- Lifts a valve's gate off its seat by spreading the two arms of a folding carriage.
- Datum: the axis of the arms' shared pin, 3.96 mm in diameter; x along the travel, y toward the seat. Gate open.
- There is 10.2 mm of free length on the pin.
- One arm offers an edge at x 6.9, y −5.6 mm. The other offers a 3.96 mm pin at x −8.4, y −7.1 mm. Both must be pushed toward +y.
- A wall lies at y −11.5 mm.
- Shutting moves the gate 1.5 mm and closes the arms by a further 16°.
- At least 25 N of lift on the shut gate.
- In vacuum, ungreased, baked at 150 °C. 400 a year.

The arms turn about a pin, so a torsion spring on that pin needs no room of its own. I coil it from 1.2 mm spring-hard 301, which needs no plating in vacuum.

Over the 1.5 mm lift the arms turn 16°, or 0.28 rad. A lift of 25 N therefore needs 25 × 1.5/0.28 = 134 N·mm. With a mean coil diameter of 5.8 mm and 6.4 turns, the spring gives about 3 N·mm per degree. Fitted with 35° of preload, it is wound by 51° when shut: 150 N·mm, or 28 N of lift. The wire then sees about 1,050 MPa, curvature included.

At 1.3 mm pitch the coils take 9.5 mm of the 10.2 mm available. Their 4.6 mm bore leaves room to tighten round the pin.

The straight legs, 10 and 12 mm long, pass just beyond the edge and the pin they push, and end short of the wall.

The model, in CadQuery:

```python
"""Gate spring, drawn as fitted with the gate open: already wound by its 35° of preload. It is coiled with 35° less wrap than this.

The origin is the middle of the coils' axis, which hangs 0.32 mm from the pin's axis, toward -y.
Turned by +29° about z, the model stands as in the brief.
"""

from math import asin, atan2, cos, degrees, hypot, radians, sin, sqrt
import cadquery as cq

PLAY = 0.04
CASE_T = 25
CASE_WALL = 2.5
CASE_END = 115.5
LANDING_H = 1.5
GATE_T = 2.7
GATE_GAP, LIFT = 0.2, 1.5                                 # off the seat when shut; drawn back to roll
GIVE = 0.1                                                # the lift that is lost under load, in the play of wheels and rollers
PIN_D = 4
PIN_UP = 4.2
WHEEL_D = 19.6
TOGGLE_L = 11
FORE_L = 18.5
FORE_T = 9.8
PIVOT_Y = -5.6
AFT_PIN = 8.5
UPPER_L = 41
LOWER_L = 25
LOCK = 5
ANCHOR_Z = -23
SEAT_Y = CASE_T / 2 - CASE_WALL
AXLE_Y = WHEEL_D / 2 - SEAT_Y
DROP = AXLE_Y - PIVOT_Y
RISE_SHUT = SEAT_Y - GATE_GAP + GIVE - GATE_T - PIN_UP - AXLE_Y
RISE = RISE_SHUT - LIFT
CENTRE_Y = AXLE_Y + RISE


def run(length, rise):
    return sqrt(length ** 2 - rise ** 2)


def slope(length, rise):
    return degrees(asin(rise / length))


def push_x(rise):
    """Where the carriage is pushed, with the front wheels on the end wall and the centre pin at this rise."""
    return CASE_END - LANDING_H - WHEEL_D / 2 - run(FORE_L, rise) - run(TOGGLE_L, DROP + rise) - AFT_PIN


FORE_BAR = (FORE_T / 2 * run(FORE_L, RISE) - PIN_UP * FORE_L) / RISE      # the lifted gate rests on this edge
PUSH_SHUT = push_x(RISE_SHUT)
REACH = hypot(UPPER_L + LOWER_L * cos(radians(LOCK)), LOWER_L * sin(radians(LOCK)))
ANCHOR_X = PUSH_SHUT - run(REACH, ANCHOR_Z)
KNEE_Z = ANCHOR_Z + UPPER_L
PUSH_X = ANCHOR_X + run(LOWER_L, KNEE_Z)
AFT_X = PUSH_X + AFT_PIN
GATE_X = AFT_X + run(TOGGLE_L, DROP + RISE)
WIRE = 1.2
COIL_R = 2.9
COILS = 6
COIL_PITCH = 1.3
COIL_DROP = COIL_R - WIRE / 2 - (PIN_D - PLAY) / 2
FORE_EDGE = (
    cq.Location((0, 0, 0), (0, 0, 1), -slope(FORE_L, RISE)) * cq.Location((FORE_BAR, -FORE_T / 2, 0))
).toTuple()[0]


def spring_leg(x, y, r=0):
    """Slope and length of a leg that passes under an edge, or a pin of radius r, at x, y from the centre pin."""
    far = hypot(x, y + COIL_DROP)
    return degrees(atan2(-y - COIL_DROP, x)) + slope(far, COIL_R + WIRE / 2 + r), round(far + 1)


FORE_LEG = spring_leg(FORE_EDGE[0], FORE_EDGE[1])
AFT_LEG = spring_leg(GATE_X - AFT_X, PIVOT_Y - CENTRE_Y, (PIN_D - PLAY) / 2)
WRAP = 360 * COILS + FORE_LEG[0] + AFT_LEG[0]

height = COIL_PITCH * WRAP / 360
coil = cq.Wire.makeHelix(COIL_PITCH, height, COIL_R, cq.Vector(0, 0, -height / 2)).Edges()[0]
fore_end = coil.startPoint() - cq.Vector(0, FORE_LEG[1], 0)
aft_end = coil.endPoint() + cq.Vector(-sin(radians(WRAP)), cos(radians(WRAP)), 0) * AFT_LEG[1]
path = cq.Wire.assembleEdges([
    cq.Edge.makeLine(fore_end, coil.startPoint()),
    coil,
    cq.Edge.makeLine(coil.endPoint(), aft_end),
])

result = (
    cq.Workplane("ZX", origin=fore_end.toTuple())
    .circle(WIRE / 2)
    .sweep(path, transition="transformed")
)
```
